Close the rear end of an electric car's battery module for good with a plate that also bolts it to the pack and takes two lifting hooks from above, up to 456 N each. In mm out from the end of its 6063 aluminium tube (225 x 108 outside, 2.5 wall, corners rounded to 4 outside), across from the centre line and up from the underside: two vertical M10 bolts stand 14 out at ±102, turned by a 22 mm wide socket, on cross members that start 6.5 out with their tops 28 up; the bay ends 26 out; an insulating sheet, 1.5 inside the tube's end, has six 3.8 mm pegs at 0 and ±70, 23 and 75 up; and a busbar frame behind it has two at ±103.5, 90 up. Each bolt takes 760 N when the 31 kg module is shaken at 10 g, and 500,000 plates are needed a year.

A laser weld closes the tube for good, so the alloy must be weldable. That rules out the pressure-cast alloy available to us, and I use A356, gravity cast in steel dies with 2° draft. Lips 0.3 mm proud melt into the bead.

- **Wall:** 4 mm, with 3 mm high ribs round nine bays. The ribs stop 1 mm short of the cross members. A spigot stands on the tube's floor and sets the plate's height.
- **Bosses:** outside the wall, over the cross members, with feet milled at 28 mm and 11 mm holes for M10.
- **Peg holes:** 4.2 mm. The two for the busbar frame have 1 mm recesses, because the bolt socket passes 0.5 mm from the wall and would hit a raised head.
- **Lugs:** an 8 mm hole in a 4.3 mm roof, over a pocket open downward and outward for the hook. The roof spans 13.4 mm. Beside the countersink, 456 x 13.4 / 4 over (21 - 9.6) x 4.3² / 6 stays under 50 MPa.

CAD program (FreeCAD, mm):

```python
"""Rear plate. x counts outward from the wall's outer face, 2.5 beyond the tube's end; y from the centre line; z up from the underside."""

import FreeCAD as App
import Part
from FreeCAD import Vector
from math import radians, tan

WIDTH = 225
HEIGHT = 108
CORNER = 4
REACH, FLANGE = 21, 2.5  # lugs and bosses beyond an end plate's face; the rim that is welded to the shell
SHELL_WALL = 2.5
CASE_PLAY = 0.5
INNER_R = CORNER - SHELL_WALL
INNER_Y, ROOF = WIDTH / 2 - SHELL_WALL, HEIGHT - SHELL_WALL
SIDES = (-1, 1)
PLATE_WALL = 4
CAST_R = 1.5
CAST_DRAFT = 2  # gravity die casting, since the shop's pressure-cast alloy can't be welded
LEAN = tan(radians(CAST_DRAFT))
BEAD, BEAD_W, BEAD_BREAK, BEAD_END = 0.3, 1.5, 27, 6  # the lip that melts into the weld bead stops short of the middle and the corners
BROW_X, BROW_Y, BROW_Z = 1.5, 55, (100, 107.5)
LUG_X, LUG_Y, LUG_W, LUG_TOP, LUG_HOLE = 13, 44, 23, 103, 8
LUG_FOOT, LUG_WALL = 84, 4.5
BOSS_Y, BOSS_FOOT, BOSS_TOP, BOSS_R = (90, 112), 28, 70, 4
MOUNT_X, MOUNT_Y, MOUNT_HOLE, SPOT_D = 11.5, 102, 11, 22.5  # ISO 273 clearance for M10; room for an ISO 7089 washer or a flange head
STOCK, CHAMFER = 1, 0.4
FLAT_X = MOUNT_X - SPOT_D / 2
FLAT_Y = 89
FLAT_R = 6.5
HOOD_Y = 91.5
RIB_W, RIB_H, RIB_DRAFT, BAY_W, BAY_H = 4, 3, 10, 54, 22  # a grid of ribs round nine bays
BAY_Y, BAY_Z, STAKE_Y, STAKE_HOLE = (-58, 0, 58), (23, 49, 75), (-70, 0, 70), 4.2
REAR_STAKES = [(y, z) for y in STAKE_Y for z in BAY_Z[::2]]
POSTS = [(side * 103.5, 90) for side in SIDES]
RECESS = 8
LEAD_Z = 38
BAR_H = 64
BAR_TOP = LEAD_Z + BAR_H / 2
HEAD_H = 1
FIT_Y, FIT_Z = (CASE_PLAY - INNER_Y, INNER_Y - CASE_PLAY), (SHELL_WALL + CASE_PLAY, ROOF - CASE_PLAY)

XY = App.Placement()
YZ = App.Placement(Vector(0, 0, 0), App.Rotation(Vector(1, 1, 1), 120))  # x along Y, y along Z, normal along X


def about(middle, size):
    return middle - size / 2, middle + size / 2


def on(side, span):
    return side * span[0], side * span[1]


def outline(u, v, r, z):
    """The rectangle u by v at height z, its corners rounded by r."""
    (x0, x1), (y0, y1) = u, v
    if not r:
        corners = [(x0, y0), (x1, y0), (x1, y1), (x0, y1), (x0, y0)]
        return Part.makePolygon([Vector(x, y, z) for x, y in corners])
    middles = [(x1 - r, y1 - r), (x0 + r, y1 - r), (x0 + r, y0 + r), (x1 - r, y0 + r)]
    arcs = [Part.makeCircle(r, Vector(x, y, z), Vector(0, 0, 1), 90 * i, 90 * i + 90)
            for i, (x, y) in enumerate(middles)]
    edges = []
    for i, arc in enumerate(arcs):
        edges += [Part.makeLine(arcs[i - 1].Vertexes[-1].Point, arc.Vertexes[0].Point), arc]
    return Part.Wire(edges)


def block(along, u, v, r=0, draft=0, plane=YZ):
    """The rectangle u by v, extruded from along[0] to along[1] and narrowing by the draft on its way."""
    length = along[1] - along[0]
    (u0, u1), (v0, v1) = sorted(u), sorted(v)
    root = outline((u0, u1), (v0, v1), r, along[0])
    if draft:
        inset = abs(length) * tan(radians(draft))
        tip = outline((u0 + inset, u1 - inset), (v0 + inset, v1 - inset), r - inset if r else 0, along[1])
        prism = Part.makeLoft([root, tip], True, True)
    else:
        prism = Part.Face(root).extrude(Vector(0, 0, length))
    return prism.transformed(plane.toMatrix())


def countersunk(top, radius, chamfer, depth):
    """The cutter for a hole that goes down from top, with a 90 degree countersink."""
    down = Vector(0, 0, -1)
    hole = Part.makeCylinder(radius, depth, top, down)
    return hole.fuse(Part.makeCone(radius + chamfer, radius, chamfer, top, down))


def plate_base():
    """The casting without its lugs: flange, spigot, weld lips, brow, ribs and mounting bosses."""
    stock = STOCK + LEAN * REACH
    base = block((-FLANGE, 0), about(0, WIDTH), (0, HEIGHT), CORNER)
    ribs = block((0, RIB_H), about(0, 2 * BOSS_Y[0] + 1), about(BAY_Z[1], 3 * BAY_H + 4 * RIB_W), CAST_R, RIB_DRAFT)
    base = base.fuse(ribs).removeSplitter()
    base = base.cut([block((RIB_H, 0), about(y, BAY_W), about(z, BAY_H), 2 * CAST_R, RIB_DRAFT)
                     for y in BAY_Y for z in BAY_Z])

    # the floors of the bays and the foot of the outer ribs, but not the flange's own outline
    feet = []
    for edge in base.Edges:
        middle = edge.CenterOfMass
        if (abs(middle.x) < 1e-4 and abs(middle.y) < WIDTH / 2 - CORNER
                and CORNER < middle.z < HEIGHT - CORNER):
            feet.append(edge)
    base = base.makeFillet(CAST_R, feet)

    base = base.fuse(block((-FLANGE, -PLATE_WALL), FIT_Y, (SHELL_WALL, FIT_Z[1]), INNER_R, CAST_DRAFT))  # the spigot stands on the shell's floor
    base = base.cut([Part.makeCone(RECESS / 2 - CHAMFER, RECESS / 2, HEAD_H, Vector(-HEAD_H, y, z), Vector(1, 0, 0))
                     for y, z in POSTS])
    extras = [block((0, BROW_X), (-BROW_Y, BROW_Y), BROW_Z, 0, CAST_DRAFT)]
    for side in SIDES:
        extras += [
            block((-FLANGE, BEAD_W - FLANGE), on(side, (BEAD_BREAK, WIDTH / 2 - BEAD_END)), (HEIGHT, HEIGHT + BEAD)),
            block((-FLANGE, BEAD_W - FLANGE), on(side, (WIDTH / 2, WIDTH / 2 + BEAD)), (BEAD_END, HEIGHT - BEAD_END)),
            block((0, REACH), on(side, BOSS_Y), (BOSS_FOOT - stock, BOSS_TOP + stock), 0, CAST_DRAFT),
        ]
    base = base.fuse(extras).removeSplitter()
    noses = [e for e in base.Edges
             if abs(e.CenterOfMass.x - REACH) < 1e-4 and abs(e.CenterOfMass.y) > BOSS_Y[1] - STOCK]
    return base.makeFillet(BOSS_R, noses)


def rear_casting():
    lugs = [block((0, REACH), about(side * LUG_Y, LUG_W), (LUG_FOOT, LUG_TOP), 0, CAST_DRAFT) for side in SIDES]
    pockets = [block((REACH, 0), about(side * LUG_Y, LUG_W - 2 * LUG_WALL), (BAR_TOP, LUG_TOP - LUG_WALL),
                     CAST_R, CAST_DRAFT) for side in SIDES]
    # each lug stands on two gussets
    corners = [(RIB_H, LUG_FOOT), (REACH, LUG_FOOT), (REACH, LUG_TOP - 2 * LUG_WALL), (RIB_H, LUG_FOOT)]
    slope = Part.Face(Part.makePolygon([Vector(x, -HOOD_Y, z) for x, z in corners]))
    slope = slope.extrude(Vector(0, 2 * HOOD_Y, 0))
    lugs = [lug.cut(pocket).cut(slope) for lug, pocket in zip(lugs, pockets)]
    return plate_base().fuse(lugs).removeSplitter()


casting = rear_casting()
top_flat_y = FLAT_Y
stakes = REAR_STAKES

plate = casting
for side in SIDES:
    for z, way, y in ((BOSS_TOP, 1, top_flat_y), (BOSS_FOOT, -1, FLAT_Y)):
        plate = plate.cut(block((z, z + way * REACH), (FLAT_X, 2 * REACH), on(side, (y, WIDTH)), FLAT_R, plane=XY))
    plate = plate.cut(countersunk(Vector(MOUNT_X, side * MOUNT_Y, BOSS_TOP),
                                  MOUNT_HOLE / 2, CHAMFER, BOSS_TOP - BOSS_FOOT))
    plate = plate.cut(countersunk(Vector(LUG_X, side * LUG_Y, LUG_TOP),
                                  LUG_HOLE / 2, 2 * CHAMFER, 2 * LUG_WALL))
plate = plate.cut([Part.makeCylinder(STAKE_HOLE / 2, PLATE_WALL, Vector(0, y, z), Vector(-1, 0, 0))
                   for y, z in stakes + POSTS])

result = plate.removeSplitter()
Part.show(result)
```
